Inside the hollow boom of a welding machine five leads run side by side to the tip: 32, 22, 22, 16 and 12 mm thick, together about 60 N/m. Something must carry them. Measured from the tip's outer face, the leads come in through the side wall from 4110 mm onward and leave through the end plate, whose lined opening ends at 22 mm. Two cross plates stand at 1200 and 3300 mm, each with a window 200 mm wide and 170 mm high, its corners rounded to a radius of 25 mm. The part goes in lengthwise after the plates are welded in, while the side wall opposite the leads' opening is still off. The boom moves slowly, and 40 are built a year.

With supports only at 1200 and 3300 mm, the part has to span 2.1 m and reach 1.2 m beyond towards the tip. A flat strip would hang like a ribbon. Folding up its two edges makes it a beam: a U 150 mm wide and 50 mm high in 2 mm sheet sags about 2 mm at its free end near the tip under leads and own weight.

The leads add up to 104 mm, so the 146 mm inside leaves gaps between them. The 50 mm sides stand higher than the thickest hose and keep everything in as the boom moves.

At 150 mm the duct slides through the 200 mm windows and rests on their lower edges, where it is welded. It runs from 30 to 4050 mm, clear of the tip's edge lining and of the side opening. S235 sheet with two bends needs no tooling and welds to the boom.

The model, in CadQuery:

```python
"""Cable duct. The leads lie in it through the cross plates' windows.

x = 0 is its end near the tip, 30 mm in from the tip's outer face; z = 0 is its underside.
"""

import cadquery as cq

DUCT_X, DUCT_W, DUCT_H, DUCT_T = (30, 4050), 150, 50, 2
TRAY_BEND = 5

length = DUCT_X[1] - DUCT_X[0]

inside = (
    cq.Workplane("XY", origin=(0, 0, DUCT_T))
    .box(length, DUCT_W - 2 * DUCT_T, DUCT_H - DUCT_T, centered=(False, True, False))
    .edges("|X and <Z")
    .fillet(TRAY_BEND)
)

result = (
    cq.Workplane("XY")
    .box(length, DUCT_W, DUCT_H, centered=(False, True, False))
    .edges("|X and <Z")
    .fillet(TRAY_BEND + DUCT_T)
    .cut(inside)
)
```
